- The soft grip of a reel's crank knob, held in a wet fist for hours.
- Datum: the knob's spindle axis and the crank arm's face, z outward.
- It is fixed on a nylon core. A ferrule, 14 mm across, ends at z = 11. From there a stem runs to z = 64.8, between 8.4 and 11.4 mm across.
- From about z = 45.5 a flat web, 2 mm thick, spreads from the stem to two posts, 4.8 mm across, 12 mm either side of the axis, from z = 56 to 64.8.
- An end plate, 31.5 × 12 mm with 5 mm corners, sits at z = 64.8. Its domed face rises from about 66.8 at the corners to 69.5 and should lie flush.
- The hand pushes with up to 117 N, and the grip mustn't turn on the core.
- Salt water, sun, fish slime.
- 12,000 a year.

A fist that pushes with 117 N wants a large, soft surface that stays light. I mould EVA foam directly round the core: it closes on the stem, and the web and posts inside it stop it turning.

The shape is one blend. It starts at the ferrule's 14 mm, so there is no step, and swells to an oval of about 64 × 35 mm at z = 50.5. The long oval fills the hand, and its flatter sides let the fingers hold it from turning.

The mould parts at that widest section, so both halves release. Where the foam meets the ferrule it is still about 2.7 mm thick, not a feather edge that would peel.

The end has a pocket for the plate. At its floor it leaves a gap of 0.05 mm all round, and it flares outward by 1°. The grip's surface follows the plate's dome.

CAD program (CadQuery, mm):

```python
"""Knob grip."""

from math import cos, radians, sin
import cadquery as cq

ferrule_r = 7
neck_z = 3
ferrule_z = 11
egg_z = 50.5
egg = (32, 17.3, 19)
neck_rows = [(ferrule_z, ferrule_r, ferrule_r), (15, 7.8, 7.4), (20, 9.3, 7.9), (24, 11, 8.5), (28, 13.3, 9.3), (31, 15.6, 10), (34, 18.7, 11.1), (37, 22.7, 12.6)]  # z, half axes
badge_l, badge_w, badge_r, badge_pitch = 31.5, 12, 5, 24
badge_z = 64.8
tip_bearing_z = 38.8


def shape(points):
    """A polygon; a third number rounds that corner."""
    corners = [p[:2] for p in points]
    sketch = cq.Sketch().polygon(corners + corners[:1])
    for x, y, r in (p for p in points if len(p) == 3):
        sketch = sketch.vertices(cq.selectors.NearestToPointSelector((x, y, 0))).fillet(r).reset()
    return sketch


def turned(profile):
    return cq.Workplane("XZ").placeSketch(shape(profile)).revolve(360, (0, 0, 0), (0, 1, 0))


badge_screw_at = [(x, 0) for x in (-badge_pitch / 2, badge_pitch / 2)]
egg_rows = [(egg_z + egg[2] * sin(radians(a)), egg[0] * cos(radians(a)), egg[1] * cos(radians(a))) for a in range(-35, 76, 11)]
stem_r = 5.4
stem_waist_r = 4.2
stem_post_r = 2.4
stem_post_z = 56
stem_web = 2
stem_profile = [(0, neck_z), (ferrule_r, neck_z, 0.4), (ferrule_r, ferrule_z), (stem_waist_r + 0.1, ferrule_z + 0.1), (stem_waist_r, 16), (stem_r, tip_bearing_z - 3), (stem_r + 0.3, badge_z), (0, badge_z)]


def knob_stem():
    """The ferrule, and what the grip is moulded on: a stem, a web that keys it, and posts for the plate's screws."""
    web_side = [(stem_r / 2, egg_z - 10), (badge_pitch / 2, stem_post_z + 1), (badge_pitch / 2, badge_z)]
    web = (
        cq.Workplane("XZ")
        .polyline(web_side + [(-x, z) for x, z in reversed(web_side)])
        .close()
        .extrude(stem_web / 2, both=True)
    )
    stem = turned(stem_profile).union(web)
    post = turned([(0, stem_post_z), (stem_post_r, stem_post_z + 1.5, 1), (stem_post_r, badge_z), (0, badge_z)])
    for x, y in badge_screw_at:
        stem = stem.union(post.translate((x, y, 0)))
    return stem


def badge_outline(grow=0):
    return cq.Sketch().rect(badge_l + 2 * grow, badge_w + 2 * grow).vertices().fillet(badge_r + grow).reset()


def make_knob_grip():
    sections = [
        cq.Workplane("XY", origin=(0, 0, z)).ellipse(a - 0.01, b - 0.02).val()
        for z, a, b in neck_rows + egg_rows
    ]
    grip = cq.Workplane(obj=cq.Solid.makeLoft(sections))
    badge = (
        cq.Workplane("XY", origin=(0, 0, badge_z))
        .placeSketch(badge_outline(0.05))
        .extrude(6, taper=-1)
    )
    return grip.cut(badge).cut(knob_stem())


result = make_knob_grip()
```
